- Ties the bar that carries a drone's liquid tank to the arm above it.
- Datum: the axis of that bar, an aluminium tube of 19 mm that runs fore and aft. The brace joins it for good.
- The upper end is held by an M5 bolt parallel to the bar, 163 mm outboard and 311.5 mm up. The fitting's flat side lies 9 mm from the brace's middle plane. The bolt screws into an aluminium plug, 14.8 mm in diameter and 18 mm long, that is glued into the brace's end.
- The tank rests on the bar. From 9.5 mm above the bar's axis upward its wall stands 19 mm outboard, and leans inward by 13 degrees.
- Load: 140 N vertical between the two ends.
- Outdoors, splashed with chemicals. 500 a year.

A straight strut between the two ends would cut through the tank's lower edge. So the tube first runs level, 91 mm outboard from the bar's axis, and then turns up toward the bolt, leaning out by 13 degrees. One bend does it, in 6061 tube, with no joint in the middle.

The offset costs bending: 140 N x 163 mm = 22.8 N m at the bar. A tube of 18 x 1.5 mm has a section modulus of 296 mm³, so it sees 77 MPa there. That is at the weld, beside which 6061-T6 softens to a yield of about 115 MPa: 1.5 times the stress. To win back more, the tube is bent and welded soft (T4), and aged afterwards. The 18 mm also fills the space up to the fitting's flat side. The bend radius is 54 mm, three diameters, which thin tube takes without wrinkling.

The lower end is coped to the 19 mm bar, so that a weld can run all round. The tube stops 5 mm from the bar's axis, so at top and bottom its outer edge is 2 mm short of the bar, and the weld fills this groove. On top the weld must not stand above the bar, which is only 0.5 mm higher than the tube, for the tank rests there. The upper end has a 5.5 mm cross hole, 9 mm from the tube's end. Powder coating after welding keeps chemicals off, and the plug, glued in after that, keeps them out of the tube; its 15 mm bore is masked for the glue.

The part in build123d (millimetres):

```python
"""Brace, drawn where it stands on the drone: z is the height above the floor, -y is outboard, and the bar's axis runs along x at y = -203, z = 317.5."""

from build123d import *

ARM_Z = 665  # arm axes above the floor
CLEAR = {3: 3.4, 4: 4.5, 5: 5.5, 6: 6.6}
BAR_D = 19
BAR_Y = 203
BAR_Z = ARM_Z - 347.5
BRACE_D, BRACE_WALL, BRACE_R, BRACE_KNEE_Y, BRACE_BEND, BRACE_END, BRACE_SHORT = 18, 1.5, 366, 294, 54, 9, 5
ARM_CLAMP_EYE = 36


def bent_tube(points, d, wall, radius):
    with BuildPart(mode=Mode.PRIVATE) as tube:
        with BuildLine() as path:
            FilletPolyline(*points, radius=radius)
        with BuildSketch(Plane(points[0], z_dir=Vector(points[1]) - Vector(points[0]))) as ring:
            Circle(d / 2)
            if wall:
                Circle(d / 2 - wall, mode=Mode.SUBTRACT)
        sweep(ring.sketch, path.wire())
    return tube.part


def bore(at, along, d, depth):
    """A plain hole from a point, for the part being built."""
    add(Solid.make_cylinder(d / 2, depth, Plane(at, z_dir=along)), mode=Mode.SUBTRACT)


BRACE_EYE, BRACE_KNEE = Vector(0, -BRACE_R, ARM_Z - ARM_CLAMP_EYE), Vector(0, -BRACE_KNEE_Y, BAR_Z)
BRACE_PATH = [tuple(BRACE_EYE + (BRACE_EYE - BRACE_KNEE).normalized() * BRACE_END), tuple(BRACE_KNEE), (0, -BAR_Y - BRACE_SHORT, BAR_Z)]

tube = bent_tube(BRACE_PATH, BRACE_D, BRACE_WALL, BRACE_BEND)
with BuildPart() as brace:
    add(tube)
    bore((-BRACE_D, -BAR_Y, BAR_Z), (1, 0, 0), BAR_D, 2 * BRACE_D)  # coped to the cross bar
    bore(BRACE_EYE - Vector(BRACE_D, 0, 0), (1, 0, 0), CLEAR[5], 2 * BRACE_D)

result = brace.part
```
